- Job: brace the upright plate of a track's end stop against a runaway pallet car.
- The upright plate is 190 mm wide, 15 thick and 425 high. It stands on a flat base plate that reaches 185 mm behind the upright's back.
- Two braces share the work behind each upright, 96 mm apart.
- Load: a round buffer of 175 mm pushes the upright's front with 20 kN, centred 287 mm above the base.
- Both plates are mild steel, and a weld bead runs along the corner where they meet.
- Indoors, on a factory floor.
- 320 a year.

The push makes 20 kN × 287 mm = 5,740 N m at the base. The upright alone, 190 × 15, would see about 800 MPa, so the braces must give the stop depth.

A flat triangle does that, laser-cut from 10 mm S235 and welded to both plates. It is 165 mm long at the foot. With two of them and the upright acting together, the highest stress is about 36 MPa, at the rear of the foot. Each brace rises to 380 mm, just above the buffer's top edge at 375, so it backs the upright over the buffer's full height.

The sloping edge follows the falling moment. It ends in blunt 25 mm noses at top and foot, because a sharp tip would burn away in welding. The inner corner is cut off by 10 mm to pass over the bead between upright and base. It is painted with the finished stop.

CAD program (FreeCAD, mm):

```python
"""Stop gusset."""

import FreeCAD as App
import Part
from FreeCAD import Vector

GUSSET_T = 10
GUSSET_L = 165
GUSSET_H = 380
GUSSET_NOSE = 25


def make_stop_gusset():
    snipe = GUSSET_T
    corners = [
        (snipe, 0),
        (GUSSET_L, 0),
        (GUSSET_L, GUSSET_NOSE),
        (GUSSET_NOSE, GUSSET_H),
        (0, GUSSET_H),
        (0, snipe),
    ]
    points = [Vector(x, y, 0) for x, y in corners]
    outline = Part.makePolygon(points + points[:1])
    return Part.Face(outline).extrude(Vector(0, 0, GUSSET_T))


result = make_stop_gusset()
Part.show(result)
```
